The main brush of a floor robot is a rubber-bladed roller, and this part is its core. It must be 150 mm long between the flanges of two plastic end pieces. Each end piece has a hexagonal plug, 12.96 mm across flats, that reaches 8 mm into the core and is bonded there.

The silicone blades are moulded and cured straight on the core at about 170 °C. They stand on a sleeve of 21.2 mm outside diameter, which needs at least 1.5 mm of rubber. The blade tips run at 40 mm diameter.

The roller turns at 1,300 rpm. A jam brings 0.18 N m, which is 9 N at a blade's tip, anywhere along the length. Damp hair and dust are normal. Keep it light, since the robot runs on a battery. We need 100,000 a year.

Curing at 170 °C rules out the cheap plastics, and steel would weigh almost three times as much. An aluminium 6063 extrusion weighs 44 g at this length and comes with its hexagon bore finished. The work left is sawing to 150 mm, deburring, and degreasing and priming the outside, since silicone doesn't bond to bare aluminium.

The bore is 13 mm across flats over the whole length. At that size it takes both plugs with 0.04 mm of play and carries the torque by its shape, so the bond only holds the ends in. But an extruded bore varies by 0.1 mm or more either way, and a tight one would keep the plugs out. Order it at 13.0 to 13.2 mm across flats: the play is then 0.04 to 0.24 mm, which the adhesive fills, and the wall loses about 0.1 mm at most.

The outside is 18 mm, which leaves 1.6 mm of rubber under the blades. The wall is then 2.5 mm at the flats and 1.5 mm at the corners.

Strength doesn't decide anything here: 9 N in the middle bends the tube by about 0.003 mm. The outside is plain, without grooves or holes.

The part in FreeCAD (millimetres):

```python
"""Roller tube."""

import math

import FreeCAD as App
import Part
from FreeCAD import Vector

TUBE_D = 18
TUBE_AF = 13
TUBE_HALF = 75


def polar(r, angle, z=0):
    return Vector(r * math.cos(math.radians(angle)), r * math.sin(math.radians(angle)), z)


def hexagon(across_flats, z=0):
    points = [polar(across_flats / math.sqrt(3), 60 * k, z) for k in range(6)]
    return Part.Face(Part.makePolygon(points + points[:1]))


tube = Part.makeCylinder(TUBE_D / 2, 2 * TUBE_HALF, Vector(0, 0, -TUBE_HALF))
bore = hexagon(TUBE_AF, -TUBE_HALF).extrude(Vector(0, 0, 2 * TUBE_HALF))

result = tube.cut(bore)
Part.show(result)
```
